Each drive wheel of a 70 kg indoor robot turns on a fixed 16 mm axle, which lies in a downward-open slot across a 30 mm wide aluminium arm. This piece closes the slot and stops the axle from turning. Measured from the axle's centre, a flat on the axle lies 6.5 mm below and runs the arm's full width; the arm's underside is 6 mm below and is flat for 24 mm to either side. Four M6 threads open there, 8 mm each way along the axle and 14 mm each way across it. The motor's reaction reaches 12 N m in both directions, and the wheel's load tilts the axle along its length with up to 20 N m. Yearly need: 300.

The axle must be gripped on its flat, so the cap is a plain block whose top face bears there. It stops 0.5 mm short of the arm. If it touched the arm first, the screws would clamp the arm and leave the axle loose.

The flat is 9.3 mm wide, so 12 N m needs 12 / 0.00466 = 2.6 kN of clamping, or 0.65 kN a screw. The tilt needs 20 / 0.015 = 1.3 kN more. At 3 kN a screw, the cap bends over its 28 mm span with 84 N m, which gives 117 MPa in a section of 30 x 12 mm. S355 bears that with a factor of three.

The block is sawn from flat bar to 30 x 44 x 12 mm, drilled with four 6.6 mm holes and zinc-plated. Its 44 mm length stays on the arm's flat underside.

CAD program (FreeCAD, mm):

```python
"""Axle cap. The origin is the middle of its underside, with x along the axle and z up; the axle's centre lies at z = 18.5."""

import FreeCAD as App
import Part
from FreeCAD import Vector

SIDES = (1, -1)
CLEAR = {3: 3.4, 4: 4.5, 5: 5.5, 6: 6.6, 8: 9}
CAP = (30, 44, 12)
CAP_HOLES = (16, 28)


def grid(middle, pitch):
    """The corners of a rectangle; two points if one pitch is 0."""
    return sorted({(middle[0] + i * pitch[0] / 2, middle[1] + j * pitch[1] / 2) for i in SIDES for j in SIDES})


def disc(d, z0, z1, spots=((0, 0),)):
    return [Part.makeCylinder(d / 2, z1 - z0, Vector(x, y, z0)) for x, y in spots]


cap = Part.makeBox(*CAP, Vector(-CAP[0] / 2, -CAP[1] / 2, 0))
cap = cap.cut(disc(CLEAR[6], 0, CAP[2], grid((0, 0), CAP_HOLES)))

result = cap
Part.show(result)
```
